This part lifts a wire against a fixed contact bar in a screw terminal. Nine go into each power supply, so 900,000 a year.

Set the datum on the screw's axis, at the surface that carries the wire, with the clamp open. The wire, up to 2.5 mm², enters along x. The bar is 2.2 mm wide and 0.8 mm thick, its underside at z = 3.55, and it ends at x = 2.8 on the wire's side. An M2.5 × 0.45 screw stands on top of the bar and turns without rising; your part must climb it by 3.5 mm.

The plastic pocket is 5.9 mm along x and 4.3 mm across. Its roof is at z = 9.8, and a circuit board lies at z = -4.3. The wire comes in through a mouth in the pocket's front wall, 2.55 mm wide and open from z = -0.15 to z = 3.65. The pocket alone stops the part turning.

Tightening to 0.5 N·m pulls with about 1,000 N. A fitter must not be able to push a wire in underneath once the part has risen.

A closed frame round bar and wire keeps the 1,000 N in metal. At this volume I blank it from 0.8 mm DC01 strip, fold it, tap it, then case-harden and plate it.

The frame is 5.6 mm long and 4.15 mm wide, which lets it slide in the pocket but not turn. Its mouth is 2.55 mm wide, enough for a 2.5 mm² wire and for the bar.

The strip's two ends lap over each other at the top, and the thread runs through both (three quarters round in the lower). That gives 1.6 mm of steel, about 3.6 pitches, where one layer would give fewer than two. The screw also ties the lapped ends together, so the frame cannot unfold.

At the front, a tongue 1.75 mm wide is bent down from the floor to z = -3.5. It rises with the cage and shuts the space beneath. I estimate that the floor collapses at about 2,300 N; this needs a test.

The part in FreeCAD (millimetres):

```python
"""Cage. A frame folded from strip and tapped through its lapped ends; its floor lifts the wire against the bar."""

import math

import FreeCAD as App
import Part
from FreeCAD import Vector

cage_l = 5.6
cage_w = 4.15
cage_t = 0.8
cage_r = 0.4
opening, lap, guard_slit = 3.5, 0.05, 1.4
mouth_w = cage_w - 2 * cage_t
guard_w = mouth_w - 2 * cage_r
contact_t = 0.8
cage_h, cage_roof = opening + contact_t + 2 * lap, 2 * cage_t + lap
screw_d = 2.5

side, low, bend = (cage_w - cage_t) / 2, -cage_t / 2, cage_r + cage_t / 2
inner, outer, front = cage_h + cage_t / 2, cage_h + cage_roof - cage_t / 2, (cage_l - cage_t) / 2


def strip(points):
    """Profile of the strip about its middle line, whose square bends all turn the same way."""
    dirs = [(b - a).normalize() for a, b in zip(points, points[1:])]
    normal = dirs[0].cross(dirs[1])
    sides, starts, ends = [], [], []
    for offset in (-cage_t / 2, cage_t / 2):
        r = bend + offset
        edges = []
        start = points[0] + dirs[0].cross(normal) * offset
        starts.append(start)
        for corner, d, e in zip(points[1:], dirs, dirs[1:]):
            centre = corner + (e - d) * bend
            a, b = centre - e * r, centre + d * r
            middle = centre + (d - e) * (r / math.sqrt(2))
            edges.append(Part.LineSegment(start, a).toShape())
            edges.append(Part.Arc(a, middle, b).toShape())
            start = b
        end = points[-1] + dirs[-1].cross(normal) * offset
        edges.append(Part.LineSegment(start, end).toShape())
        ends.append(end)
        sides.append(edges)
    first = Part.LineSegment(starts[1], starts[0]).toShape()
    last = Part.LineSegment(ends[0], ends[1]).toShape()
    return Part.Face(Part.Wire(sides[0] + [last] + sides[1][::-1] + [first]))


path = [(guard_w / 2, inner), (-side, inner), (-side, low), (side, low), (side, outer), (-cage_w / 2, outer)]
cage = strip([Vector(-cage_l / 2, y, z) for y, z in path]).extrude(Vector(cage_l, 0, 0))

# The floor's front end is bent down as a guard, which shuts the mouth under the rising cage
cage = cage.cut(Part.makeBox(2 * guard_slit, cage_w, opening,
                             Vector(cage_l / 2 - guard_slit, -cage_w / 2, cage_r - opening)))
path = [(0, low), (front, low), (front, -opening)]
guard = strip([Vector(x, -guard_w / 2, z) for x, z in path]).extrude(Vector(0, guard_w, 0))
cage = cage.fuse(guard).removeSplitter()

cage = cage.cut(Part.makeCylinder(screw_d / 2, 2 * cage_roof, Vector(0, 0, cage_h - cage_r)))

result = cage
Part.show(result)
```
